Two side plates hold the front end of a dough conveyor. One design serves left and right. Datum: the nose roller's axis, sizes along and square to the belt.

- Rollers with 27 mm necks: at the datum, and 58 behind, 74.5 below. Each bearing has two M8 bolts, 71 apart along the belt, put in from outside, and pulls up to 1.5 kN.
- M8 screws into a beam: 90 and 190 behind, 27.5 above.
- M10 bolt for a tie bar: 90 behind, 118.5 below.
- M6 for a link: 18 behind, 121.5 below. M5 for a guard: 38 and 66 behind, 124.5 below.
- A cable passes 155 behind, 43.5 below.
- A sheet cover rests on top, 68 above, held from above by M4 screws 68 ahead and 200 behind. Its front and rear walls come down past the plate's edges: inside, they slope from 82.6 ahead and 228 behind at the top to 3.3 ahead and 178.4 behind at their foot, 101.5 below.
- Damp dough nearby; 120 a year.

Nearly every neighbour needs a hole square to one plane, so the cheek is a flat plate, laser-cut from stainless 304. At 8 mm its M8 threads are one diameter deep, enough to bolt the bearings on from outside with no nuts behind. The same thickness leaves 2 mm of metal on each side of an M4 thread in the upper edge, so the cover is screwed straight down into the plate, 9 mm deep.

Both roller holes are 35 mm, 4 mm clear of the necks all round. The beam has plain 9 mm holes and the tie bar an 11 mm one, as their threads are in those parts. The link and the guard get tapped M6 and M5 holes in a toe that reaches below the body of the plate. A 12 mm hole passes the cable.

The sloping front and rear edges follow the cover's walls. Cut to the cover's outline less its sheet, they would leave no play for the folds, so both stand 1.2 mm further in along the belt. That leaves at least 1 mm square to the walls, and the top edge keeps its height, as the cover rests on it.

No hole is countersunk and the taps go right through the face, so the plate can be used either way round.

The part in OpenSCAD (millimetres):

```openscad
// Head cheek.
// y runs back along the belt and z up, square to it; the nose roller's axis, the brief's datum,
// lies at y = -630, z = 378.5. The toe reaches below the cover.

$fn = 96;
eps = 0.01;

SKIN = 1.5;
PLATE = 8;
CLEAR_8 = 9;
CLEAR_10 = 11;
PITCH_4 = 0.7;
SIDES = [-1, 1];
ROLLER_D = 80;
BELT_T = 1.5;
BELT_TOP = 420;
ROLLER_H = BELT_TOP - BELT_T - ROLLER_D / 2;
NOSE = [-630, ROLLER_H];
LAYING = [-572, 304];
HEAD_BAR = [-540, 260];
UNIT_BOLT_SPAN = 71;
UNIT_BOLT_D = 8;
SMALL_NECK = 27;
NECK_PLAY = 8;
BEAM_H = 406;
CHEEK_SCREWS = [-440, -540];
COVER_TOP = [-715, -400, 448];
COVER_LOW = [-635, -450, 277];
COVER_SCREWS = [-698, -430];
COVER_PLAY = 1.2;  // along the belt, from the cover's front and rear walls to the cheek
TOE = 246;
LINK_PIN = [-612, 257];
HEAD_GUARD_SCREWS = [for (v = [-592, -564]) [v, 254]];
HEAD_STOP = [-475, 335];  // the cable's hole

function unit(v) = v / norm(v);
function left(v) = unit([-v[1], v[0]]);

// The points of a rounded corner p between its neighbours a and b.
function corner(a, p, b, r) =
    let (u = unit(a - p), w = unit(b - p),
         half = acos(u * w) / 2,
         c = p + unit(u + w) * r / sin(half),
         t = p + u * r / tan(half) - c,
         start = atan2(t[1], t[0]),
         turn = (180 - 2 * half) * sign(u[1] * w[0] - u[0] * w[1]),
         n = max(2, ceil($fn * abs(turn) / 360)))
    [for (i = [0:n]) c + r * [cos(start + turn * i / n), sin(start + turn * i / n)]];

// The corners of a counter-clockwise polygon whose edges have moved inward.
function inset(points, by) =
    let (k = len(points))
    [for (i = [0:k - 1])
        let (q = points[i],
             m = left(q - points[(i + k - 1) % k]),
             n = left(points[(i + 1) % k] - q))
        q + (m + n) * by / (1 + m * n)];

// A polygon; each corner is rounded by its third number.
module outline(points) {
    k = len(points);
    xy = [for (p = points) [p[0], p[1]]];
    polygon([for (i = [0:k - 1])
        each corner(xy[(i + k - 1) % k], xy[i], xy[(i + 1) % k], points[i][2])]);
}

module holes(points, d) {
    for (p = points) translate(p) circle(d = d);
}

// In a side plate: the hole for a roller's neck and two threads for its flanged bearing.
module unit_seat(at) {
    holes([at], SMALL_NECK + NECK_PLAY);
    holes([for (s = SIDES) at + [s * UNIT_BOLT_SPAN / 2, 0]], UNIT_BOLT_D);
}

// A blind thread, down from the origin, that ends in the drill's point.
module blind_thread(d, pitch, depth) {
    drill = d - pitch;
    bottom = depth + 3 * pitch;
    rotate_extrude()
        polygon([[0, eps], [0, -bottom - 0.3 * drill], [drill / 2, -bottom],
                 [drill / 2, -depth], [d / 2, -depth], [d / 2, eps]]);
}

COVER_OUTLINE = [[COVER_LOW[0], COVER_LOW[2]], [COVER_LOW[1], COVER_LOW[2]],
                 [COVER_TOP[1], COVER_TOP[2]], [COVER_TOP[0], COVER_TOP[2]]];
HEAD_UNITS = [NOSE, LAYING];

module head_cheek() {
    inner = inset(COVER_OUTLINE, SKIN);
    low_front = inner[0] + [COVER_PLAY, 0];
    low_rear = inner[1] - [COVER_PLAY, 0];
    top_rear = inner[2] - [COVER_PLAY, 0];
    top_front = inner[3] + [COVER_PLAY, 0];

    difference() {
        rotate([90, 0, 90]) linear_extrude(PLATE) difference() {
            outline([
                [low_front[0] + 16, TOE, 8],
                [HEAD_BAR[0] + 22, TOE, 8],
                [HEAD_BAR[0] + 30, low_rear[1], 8],
                [low_rear[0], low_rear[1], 5],
                [top_rear[0], top_rear[1], 5],
                [top_front[0], top_front[1], 4]
            ]);
            for (at = HEAD_UNITS) unit_seat(at);
            holes([for (v = CHEEK_SCREWS) [v, BEAM_H]], CLEAR_8);
            holes([HEAD_BAR], CLEAR_10);
            holes([LINK_PIN], 6);
            holes(HEAD_GUARD_SCREWS, 5);
            holes([HEAD_STOP], 12);
        }
        for (v = COVER_SCREWS)
            translate([PLATE / 2, v, top_rear[1]]) blind_thread(4, PITCH_4, 9);
    }
}

head_cheek();
```
